In a quadcopter's board stack, a lower circuit board and the frame plate above it must be held exactly 7 mm apart at each of four M2 screws, while a second board between them floats on rubber. Each screw passes down through the plate and this part, and clamps the lower board. The floating board hangs in a silicone grommet with a 2.7 mm bore, 4.4 mm outside and 5.5 mm long, which should be squeezed by 0.5 mm against the underside of the plate. The part must carry the full clamping force, so that none of it reaches the grommet. 8,000 are needed a year.

The screw's clamp has to go through metal, so the part is a sleeve 7 mm long between board and plate. Its 2.1 mm bore lets the M2 screw through with little play, and the 2.8 mm outside is 0.1 mm over the grommet's bore, so the rubber stays on during assembly.

The grommet needs a seat at the right height. Squeezed, it is 5 mm long, and 7 − 5 leaves a collar 2 mm high. At 4 mm across, the collar supports the grommet's end and spreads the load on the lower board. A 0.2 mm chamfer breaks its bottom edge.

The wall above the collar is only 0.35 mm, an area of 2.7 mm². A clamp of 100 N puts 37 MPa in it, well within aluminium 6061-T6. All faces are round and coaxial, so it is drilled, turned and parted off from bar in one chucking.

The model, in CadQuery:

```python
"""Spacer."""

import cadquery as cq

PLATE_Z = 13
VIDEO_Z = 5
VIDEO_T = 1
VIDEO_TOP = VIDEO_Z + VIDEO_T
SPACER_D, SPACER_BORE, COLLAR_D, COLLAR_H, SPACER_H = 2.8, 2.1, 4, 2, PLATE_Z - VIDEO_TOP

r, collar, bore = SPACER_D / 2, COLLAR_D / 2, SPACER_BORE / 2
spacer = (
    cq.Workplane("XZ")
    .polyline([(bore, 0), (collar - 0.2, 0), (collar, 0.2), (collar, COLLAR_H), (r, COLLAR_H), (r, SPACER_H), (bore, SPACER_H)])
    .close()
    .revolve(360, (0, 0, 0), (0, 1, 0))
)

result = spacer
```
